Inside the neck of a robot's dirty-water tank, a duct must lead air at 0.1 bar of suction from a float valve out through the neck's front wall to a hose of 38 bore, whose cuff is 35.7 inside and 24 long and is held by a clip; 150 are needed a year. From the outer face of that 6 mm wall and the axis of its 38 mm hole, the float cage hangs upright 66 behind with its top 18 above the axis, a 38 mm ball rises in it to shut the duct, and the cage's 62 wide, 3 thick head plate slides in from behind and clicks by 1 mm bumps at its sides, 82 behind. A foam gasket fitted 2 thick lies inside the wall, 4.2 × 19 self-tapping screws come through the wall 34 to each side, the neck is 130 wide inside with its roof 62 above the axis, and the part goes in through a 110 × 184 mouth in that roof. Outside, a frame tube crosses 7.5 to 32.5 ahead of the wall with its underside 26 above the axis, and only the bare pipe may pass under it.

The duct has to turn up behind the wall, run back over the cage and drop into the ball's seat, with undercut rails beneath. In one piece that is a job for PA12 powder printing: it needs neither mould nor supports, and wet dirt doesn't harm it.

The seat is a 28 mm hole, which a 38 mm ball closes safely. It is also the tightest place, at 616 mm². The duct over it has 52 × 22 = 1,144 mm², and the pipe's 31 bore 755, so neither throttles the air.

The pipe is 37.4 across, passes the wall and stands 66 out for the hose. An 88 × 48 flange presses the gasket and is 14 thick to give the self-tapping screws a hold. Rails 62.6 wide guide the cage's head, with notches for its bumps. The whole is 158 long and 88 wide, so it passes the mouth.

The model, in FreeCAD:

```python
"""Standpipe. Draws the air through the float's seat under the neck's roof, and out through its front wall into the air hose. The cage slides into the rails under the seat.
The origin is where the hole's axis meets the wall's outer face; y is up and z runs forward, out of the wall. So ASTERN points up here, and UP points forward."""

import FreeCAD as App
import Part
from FreeCAD import Vector

RECOVERY_WALL = 6
FOAM_SQUEEZED = 2
HOSE_BORE = 38
UP = Vector(0, 0, 1)
LEFT = Vector(1, 0, 0)
ASTERN = Vector(0, 1, 0)


def level(z):
    return App.Placement(Vector(0, 0, z), App.Rotation())


def along(x):
    """Sketched in y and z; it faces left."""
    return App.Placement(Vector(x, 0, 0), App.Rotation(Vector(1, 1, 1), 120))


def paired(half):
    """An outline that is symmetric about x = 0, from one half."""
    return [*half, *[(-x, v) for x, v in half[::-1]]]


def span(u0, u1, v0, v1):
    return [(u0, v0), (u1, v0), (u1, v1), (u0, v1)]


def slab(place, points, thickness, radius=0):
    """Sketches an outline on the plane and extrudes it."""
    corners = [Vector(u, v, 0) for u, v in points]
    solid = Part.Face(Part.makePolygon(corners + corners[:1])).extrude(UP * thickness)
    if radius:
        solid = solid.makeFillet(radius, [e for e in solid.Edges if e.BoundBox.ZLength > abs(thickness) / 2])
    solid.Placement = place
    return solid


PORT_HOLES = [Vector(-34, 0, 0), Vector(34, 0, 0)]
CAGE_AT = Vector(0, 18, -66)
CAGE_D = 45
PIPE_FOOT = -RECOVERY_WALL - FOAM_SQUEEZED
PIPE_FLANGE = span(-44, 44, -24, 24)
PIPE_OUT = 66
CAGE_PLACE = App.Placement(CAGE_AT, App.Rotation(LEFT, -90))
DUCT_BACK, SLIDE_HALF, SLIDE_T, CATCH_Y = -34, 31, 3, 16

(_, v, w), half, rail = CAGE_AT, SLIDE_HALF + 4, SLIDE_HALF + 0.3
hose_r = HOSE_BORE / 2 - 0.3

flange = slab(level(PIPE_FOOT), PIPE_FLANGE, -14, 8)
spigot = Part.makeCylinder(hose_r, PIPE_OUT - 1 - PIPE_FOOT, Vector(0, 0, PIPE_FOOT))
tip = Part.makeCone(hose_r, HOSE_BORE / 2 - 1.3, 1, Vector(0, 0, PIPE_OUT - 1))
duct = slab(along(-half), [(-20, PIPE_FOOT), (-20, DUCT_BACK), (v - 6, DUCT_BACK), (v - 6, w - 26), (v + 28, w - 26), (v + 28, PIPE_FOOT)], 2 * half)
pipe = flange.multiFuse([duct, spigot, tip]).removeSplitter()

cavity = slab(along(-26), [(-17, PIPE_FOOT - 3), (-17, DUCT_BACK + 3), (v + 3, DUCT_BACK + 3), (v + 3, w - 23), (v + 25, w - 23), (v + 25, PIPE_FOOT - 3)], 52, 2)
pipe = pipe.cut(cavity)

slot = [(rail, v), (rail, v - SLIDE_T - 0.2), (CAGE_D / 2 + 1, v - SLIDE_T - 0.2), (CAGE_D / 2 + 1, v - 8)]
pipe = pipe.cut(slab(level(DUCT_BACK), paired(slot), -60))
pipe = pipe.cut(slab(CAGE_PLACE, span(-rail - 1, rail + 1, CATCH_Y - 1.9, CATCH_Y + 1.9), -SLIDE_T - 0.2))

pipe = pipe.cut(Part.makeCylinder(31 / 2, PIPE_OUT + 14, Vector(0, 0, PIPE_FOOT - 4)))
pipe = pipe.cut(Part.makeCylinder(28 / 2, 8, CAGE_AT - ASTERN * 4, ASTERN))
for place in PORT_HOLES:
    pipe = pipe.cut(Part.makeCylinder(3.2 / 2, 40, place - UP * 20))

result = pipe.removeSplitter()
Part.show(result)
```
